This plate is the outer side of a drone's leg retract and holds the leg's 5 mm pivot pin, which lies across it and presses with 2.4 kN in a hard landing. From the pivot, with heights along the frame, M3 screws join it to the frame 15 mm to each side at −10 and 22 mm and 14 mm to each side at 41.5 mm, a leg stop is held on its outer face by M3 screws on the centreline at 28 and 37 mm whose heads must not stand out inside, and a 23.9 mm wide lug with M4 threads in both sides carries it at 74 mm. The leg's root, 23.8 mm wide, swings 85° through the plate and sweeps up to 18 mm; landing pushes the plate up against the lug with 2 kN, flight pulls it down with only 0.1 kN, and 120 are needed a year.

One milled 6061 plate, 36 mm wide and 9 mm thick, takes the landing load straight from pivot to lug.

A 24 mm wide window, open below and reaching 23 mm above the pivot, lets the leg's root swing with 5 mm to spare. The two 6 mm wide legs beside it hold the pin. They are reamed in line to 4.98 mm, so that the pin stays put.

Each eye carries 1.2 kN. If all of it pushes outward, the leg beside the window bends between its frame screws, 10 mm below and 22 mm above the pin: 1.2 kN × 10 × 22 / 32 = 8.3 N m. Over the 67 mm³ left at the hole, that is about 123 MPa, under half of 6061's yield.

At the top, two 6 mm ears embrace the lug, with 4.3 mm holes for the M4 screws. Less than 2 mm of metal lies above these holes. That is enough, because landing bears on their lower side.

Counterbores 3.2 mm deep sink the leg stop's screw heads. A slot of 18 × 6 mm goes through the plate between stop and lug.

The model, in CadQuery:

```python
"""Retract outer plate."""

import math
import cadquery as cq


def sin(degrees):
    return math.sin(math.radians(degrees))


def cos(degrees):
    return math.cos(math.radians(degrees))


BOTH = (1, -1)
M3_FREE = 3.2
M4_FREE = 4.3
M3_BORE = 6
PRESS = 0.02  # off a bore that grips a pin
CORNER = 2.2  # milled inside corners
RETRACT_Z, LEAN = -104, 20
FRAME_IN, FRAME_T, FRAME_W, FRAME_GAP, FRAME_FOOT = 11.5, 9, 36, 24, -16.5
PIVOT_X = FRAME_IN + FRAME_T / 2
PIVOT_D = 5
HANGER_PIN_Z = -29
FORK_WINDOW = 23
CHEEK_SCREWS = (-10, 22)
CHEEK_SCREW_Y = 15
THRUST = (6, 15, 5)
THRUST_Z = 30
LANDING_WEB = 2
BLOCK_Z = THRUST_Z + THRUST[2] + LANDING_WEB
BLOCK_H = 9
BLOCK_SCREW_Y = 14
HORN_TOP = 54
HORN_SCREWS = (28, 37)


def panel(u0, u1, v0, v1, radius, half):
    """A round-cornered panel in YZ, reaching half to each side of the middle plane."""
    return (
        cq.Workplane("YZ")
        .center((u0 + u1) / 2, (v0 + v1) / 2)
        .rect(abs(u1 - u0), abs(v1 - v0))
        .extrude(half, both=True)
        .edges("|X")
        .fillet(radius)
    )


# height of the outer plate's hanger pin in the retract's frame
pin = (HANGER_PIN_Z - RETRACT_Z - PIVOT_X * sin(LEAN)) / cos(LEAN)

FRAME_SCREWS = [(s * CHEEK_SCREW_Y, z) for s in BOTH for z in CHEEK_SCREWS] + [(s * BLOCK_SCREW_Y, BLOCK_Z + BLOCK_H / 2) for s in BOTH]

frame_holes = cq.Workplane("YZ").pushPoints(FRAME_SCREWS).circle(M3_FREE / 2).extrude(FRAME_T, both=True)
hanger_hole = cq.Workplane("XZ").center(0, pin).circle(M4_FREE / 2).extrude(FRAME_W, both=True)
pivot_hole = cq.Workplane("XZ").circle((PIVOT_D - PRESS) / 2).extrude(FRAME_W, both=True)

result = (
    panel(-FRAME_W / 2, FRAME_W / 2, FRAME_FOOT, pin + 4, 1, FRAME_T / 2)
    .cut(panel(-FRAME_GAP / 2, FRAME_GAP / 2, pin - 8, pin + 20, CORNER, FRAME_T))
    .cut(panel(-FRAME_GAP / 2, FRAME_GAP / 2, FRAME_FOOT - 10, FORK_WINDOW, CORNER, FRAME_T))
    .cut(panel(-9, 9, HORN_TOP + 1, pin - 13, 2.5, FRAME_T))
    .cut(frame_holes)
    .cut(hanger_hole)
    .cut(pivot_hole)
    .copyWorkplane(cq.Workplane("ZY", origin=(-FRAME_T / 2, 0, 0)))
    .pushPoints([(z, 0) for z in HORN_SCREWS])
    .cboreHole(M3_FREE, M3_BORE, 3.2)
)
```
